- Keeps four motor leads, 4.5 mm each, on a fixed tube where it passes through a turning reducer.
- Tube: 50 mm outside, on the reducer's axis.
- Reducer bore: 64 mm, 111 long. It turns ±170° round the tube, at up to 440°/s.
- The leads lie side by side along the tube, 4.6 mm apart, and come out at both ends. They must never touch the turning bore.
- The tube is held only at its rear, so the band also has to steady it at the bore's front end. The load there is light: tube, conduit and torch cable.
- No grease; some dust.
- 300 a year.

Between tube and bore there are 7 mm, and the leads take 4.5 of them. What remains allows only a thin roof: 1.2 mm, with 1.15 mm of air to the bore. The roof is a long saddle over 56° of the tube, 112 mm from end to end, so no lead lies bare inside the bore. Its channel spans 40°, about 19 mm, for four leads that need 18.3.

At the front the saddle joins a full ring, 12 mm long and 63.5 mm across. It runs in the bore with 0.25 mm of play on the radius and steadies the tube. At 440°/s it slides at 7.7 × 0.032 = 0.25 m/s, easy for dry PA12 under this load.

Thin roof, long channel (open toward the tube, which shuts it) and ring come out in one piece from nylon powder printing, which needs no supports. The seat is 0.1 mm larger in radius than the tube, for glue.

The part in CadQuery (millimetres):

```python
"""Lead band. Bonded to the guide tube. Its long saddle shuts the leads off from the reducer's turning bore, and its ring runs in that bore as the tube's front bearing.
X is the reducer's axis and points to the front; the bore reaches from x = 82 to 193."""

import math

import cadquery as cq

ELBOW_BACK = 80
GUIDE_D = 50
LEAD_D = 4.5
ROOT_X = 190

LEAD_R = (GUIDE_D + LEAD_D) / 2 + 0.15
BAND_X, BAND_L, BAND_PLAY, ROLL_BORE = (ELBOW_BACK + 1, ROOT_X + 3), 12, 0.5, 64  # the band that holds them on the guide tube, all through the reducer

seat, roof = GUIDE_D / 2 + 0.1, LEAD_R + LEAD_D / 2


def sector(radius, spread):
    """A wedge along the whole band, reaching spread degrees to each side of +Y."""
    y = radius * math.cos(math.radians(spread))
    z = radius * math.sin(math.radians(spread))
    return (
        cq.Workplane("YZ", origin=(BAND_X[0], 0, 0))
        .lineTo(y, -z)
        .threePointArc((radius, 0), (y, z))
        .close()
        .extrude(BAND_X[1] - BAND_X[0])
    )


ring_r = ROLL_BORE / 2 - BAND_PLAY / 2
ring = cq.Workplane("YZ", origin=(BAND_X[1] - BAND_L, 0, 0)).circle(ring_r).extrude(BAND_L - 1)
lead_in = cq.Solid.makeCone(ring_r, ROLL_BORE / 2 - 1, 1, cq.Vector(BAND_X[1] - 1, 0, 0), cq.Vector(1, 0, 0))
bore = cq.Workplane("YZ", origin=(BAND_X[0], 0, 0)).circle(seat).extrude(BAND_X[1] - BAND_X[0])

band = (
    ring
    .union(cq.Workplane(obj=lead_in))
    .union(sector(roof + 1.2, 28))
    .cut(bore)
    .cut(sector(roof, 20))
)

result = band
```
